A wheel motor's shaft takes 7.8 N m at peak from its rotor to three planet gears and runs at up to 2,300 rpm; 4,000 are needed a year. From the front bearing's wheel-side face, positive toward the rear, it meets the planets (48 teeth, module 0.8, 20°, shift −0.3, axes 24 mm out) from −19.5 to −10, bearings of 12 mm bore and 8 mm width from 0 and from 58, and a 15 mm seal lip between 8.7 and 13.7. The rotor stack lies from 15 to 39 (bore 18, with a tab 3.9 wide and 1.15 high), a brake hub of 14 mm bore from 45.8 to 57.8 passes 4 N m through a 5 × 5 × 10 key, and the rear end at 66.5 takes a 5 mm stem, 6 mm long.

The planets leave a pitch radius of 24 − 19.2 = 4.8 mm, so the sun has 12 teeth. That is too small to bore for a shaft, and I cut it on the shaft's end. A shift of +0.3 just avoids undercut.

Behind the sun, an 8 mm neck, 7.4 mm long, lets the hob run out. It is the weakest section in torsion, at 78 MPa. The teeth need a hard case, so the shaft is 16MnCr5: turned, keyseated, hobbed, case-hardened and ground between centres. The rear centre for that is the mouth of the 5 mm hole, countersunk at 60° to 6 mm: in a plain 45° chamfer, 90° across, the grinder's 60° centre would bear only on the hole's edge. The countersink is 0.9 mm deep, and leaves 5.1 mm of the stem's 6 mm in the bore.

Diameters rise from the front through 12, 15 and 17.9 mm to a 21 mm collar. The stack slides on from the sun's end and stops there. Its keyway is cut to 7.7 mm from the axis, just outside the 7.5 mm radius of the seal's track, which stays whole. A circlip groove locates the front bearing.

The model, in FreeCAD:

```python
"""Rotor shaft. The sun is cut on the shaft's end; the neck behind it lets the hob run out.

z = 0 is the sun's end, and z runs toward the rear; the front bearing's wheel-side face lies at z = 20.5.
Names with Z_ are counted from a plane 18 ahead of the sun's end.
"""

import math
import FreeCAD as App
import Part
from FreeCAD import Vector

DRILL_POINT = 140
PRESS = 0.02  # interference of a press fit; the bearings' journals get half of it
MODULE, PRESSURE_ANGLE, SHIFT, BACKLASH = 0.8, 20, 0.3, 0.04
SUN_TEETH = 12
SHEET = 0.5
SHEETS = 48
Z_STACK = 53.5
STACK = SHEET * SHEETS
BOND = 0.1  # play on the diameter of a bonded stack
CORE_SEAT = 18
CORE_KEY_W = 4
CORE_KEY_DEEP = 1.3
ROTOR_D = 12
ROTOR_W = 8
Z_SHAFT, SUN_W, NECK_D, Z_JOURNAL, Z_SHAFT_END = 18, 11, 8, 36.4, 105
Z_FRONT_BEARING, Z_REAR_BEARING = 38.5, 96.5
SEAL_D = 15
SHAFT_CLIP_D = 11.5
SHAFT_CLIP_T = 1
COLLAR_D = 21
STEM_D = 5
STEM_L = 6
BRAKE_BORE = 14
BRAKE_HUB_L, Z_BRAKE_HUB = 12, 84.3
KEY_W, KEY_L, KEY_DEEP = 5, 10, 3  # DIN 6885
Z_KEY = Z_BRAKE_HUB + BRAKE_HUB_L / 2


def polar(radius, angle):
    return Vector(radius * math.cos(math.radians(angle)), radius * math.sin(math.radians(angle)), 0)


def chamfered(profile):
    """The corners (radius, z) of a turned profile, with its chamfers cut."""
    corners, points = [Vector(p[0] / 2, 0, p[1]) for p in profile], []
    for k, (p, corner) in enumerate(zip(profile, corners)):
        ways = (corners[k - 1], corners[(k + 1) % len(corners)])
        points += [corner + (way - corner).normalize() * p[2] for way in ways] if len(p) > 2 else [corner]
    return points


def half_section(profile):
    points = chamfered(profile)
    return Part.Face(Part.makePolygon(points + points[:1]))


def groove(diameter, floor, start, width):
    return [(diameter, start), (floor, start), (floor, start + width), (diameter, start + width)]


def cone_height(diameter):
    return diameter / 2 / math.tan(math.radians(DRILL_POINT / 2))


def tip_radius(teeth, shift):
    return MODULE * (teeth / 2 + 1 + shift)


def root_radius(teeth, shift):
    return MODULE * (teeth / 2 - 1.25 + shift)


def flank(teeth, shift, low, high, thinner, steps):
    """(radius, half angle of the tooth) along an involute."""
    alpha, pitch = math.radians(PRESSURE_ANGLE), MODULE * teeth / 2
    base = pitch * math.cos(alpha)
    at_base = (math.pi / 2 + 2 * shift * math.tan(alpha)) / teeth - thinner / 2 / pitch + math.tan(alpha) - alpha
    first, last = (math.sqrt(max(r / base, 1) ** 2 - 1) for r in (low, high))
    rolls = [first + (last - first) * k / steps for k in range(steps + 1)]
    return [(base * math.hypot(1, t), math.degrees(at_base - t + math.atan(t))) for t in rolls]


def toothed(teeth, side, root, first=0):
    """A wheel's outline from one flank; a flank that starts above the root circle is led down to it radially."""
    (tip, land), foot = side[-1], side[0][1]
    tooth = []
    for way in (-1, 1):
        points = [polar(r, way * half) for r, half in side]
        for k in range(0, len(points) - 1, 2):
            tooth.append(Part.Arc(*points[k:k + 3]).toShape())
        if side[0][0] > root + 0.01:
            tooth.append(Part.LineSegment(polar(root, way * foot), points[0]).toShape())
    tooth.append(Part.Arc(*[polar(tip, way * land) for way in (-1, 0, 1)]).toShape())
    tooth.append(Part.Arc(polar(root, foot), polar(root, 180 / teeth), polar(root, 360 / teeth - foot)).toShape())
    edges = [edge.rotated(Vector(0, 0, 0), Vector(0, 0, 1), first + 360 * k / teeth)
             for k in range(teeth) for edge in tooth]
    return Part.Face(Part.Wire(Part.sortEdges(edges)[0]))


def spur(teeth, shift, steps):
    root = root_radius(teeth, shift)
    return toothed(teeth, flank(teeth, shift, root, tip_radius(teeth, shift), BACKLASH, steps), root)


def slot(width, floor, start, end):
    """A keyway's outline at x = floor, its end arcs centred on start and end."""
    r = width / 2
    a, b = Vector(floor, -r, start), Vector(floor, -r, end)
    c, d = Vector(floor, r, end), Vector(floor, r, start)
    return Part.Face(Part.Wire([
        Part.LineSegment(a, b).toShape(),
        Part.Arc(b, Vector(floor, 0, end + r), c).toShape(),
        Part.LineSegment(c, d).toShape(),
        Part.Arc(d, Vector(floor, 0, start - r), a).toShape()]))


SUN_D = 2 * (tip_radius(SUN_TEETH, SHIFT) - 0.1 * MODULE)  # topped, so that the tips' land is wider than their case
SHAFT_L = Z_SHAFT_END - Z_SHAFT
AT_JOURNAL, AT_CLIP, AT_SEAL, AT_CORE, AT_COLLAR, AT_BRAKE, AT_REAR = (z - Z_SHAFT for z in (
    Z_JOURNAL, Z_FRONT_BEARING, Z_FRONT_BEARING + ROTOR_W, Z_STACK - 0.3, Z_STACK + STACK, Z_BRAKE_HUB, Z_REAR_BEARING))
CENTRE_D, STEM_HOLE, JOURNAL_D = 3, STEM_L + 1.5, ROTOR_D + PRESS / 2  # the journals lie near m5
REAR_CENTRE_D = 6  # the stem hole's mouth is the rear centre for grinding, 60 degrees like the sun's
SHAFT = [(0, CENTRE_D / 2 / math.tan(math.radians(30))), (CENTRE_D, 0), (SUN_D + 0.02, 0, 0.4), (SUN_D + 0.02, SUN_W), (NECK_D, SUN_W),
         (NECK_D, AT_JOURNAL), (JOURNAL_D, AT_JOURNAL, 0.3),
         *groove(JOURNAL_D, SHAFT_CLIP_D, AT_CLIP - SHAFT_CLIP_T - 0.1, SHAFT_CLIP_T + 0.1), (JOURNAL_D, AT_SEAL), (SEAL_D, AT_SEAL, 0.5), (SEAL_D, AT_CORE),
         (CORE_SEAT - BOND, AT_CORE, 0.3), (CORE_SEAT - BOND, AT_COLLAR), (COLLAR_D, AT_COLLAR, 0.3), (COLLAR_D, AT_BRAKE, 0.3), (BRAKE_BORE - 0.03, AT_BRAKE),
         (BRAKE_BORE - 0.03, AT_REAR, 0.3), (JOURNAL_D, AT_REAR), (JOURNAL_D, SHAFT_L, 0.5),
         (REAR_CENTRE_D, SHAFT_L), (STEM_D, SHAFT_L - (REAR_CENTRE_D - STEM_D) / 2 / math.tan(math.radians(30))),
         (STEM_D, SHAFT_L - STEM_HOLE), (0, SHAFT_L - STEM_HOLE - cone_height(STEM_D))]
KEYWAYS = [(CORE_KEY_W, CORE_SEAT / 2 - CORE_KEY_DEEP, AT_CORE - 1, AT_COLLAR + 1),
           (KEY_W, BRAKE_BORE / 2 - KEY_DEEP, Z_KEY - Z_SHAFT - (KEY_L - KEY_W) / 2, Z_KEY - Z_SHAFT + (KEY_L - KEY_W) / 2)]
SEAM = 8  # degrees; the turned faces' seam falls in a tooth gap and in the keyways, so it splits no tip or seat

shaft = half_section(SHAFT).revolve(Vector(0, 0, 0), Vector(0, 0, 1), 360)
shaft = shaft.rotated(Vector(0, 0, 0), Vector(0, 0, 1), SEAM)

sun = spur(SUN_TEETH, SHIFT, 6).extrude(Vector(0, 0, SUN_W))
shaft = shaft.cut(Part.makeCylinder(SUN_D, SUN_W).cut(sun))

for width, floor, start, end in KEYWAYS:
    shaft = shaft.cut(slot(width, floor, start, end).extrude(Vector(COLLAR_D / 2, 0, 0)))

result = shaft
Part.show(result)
```
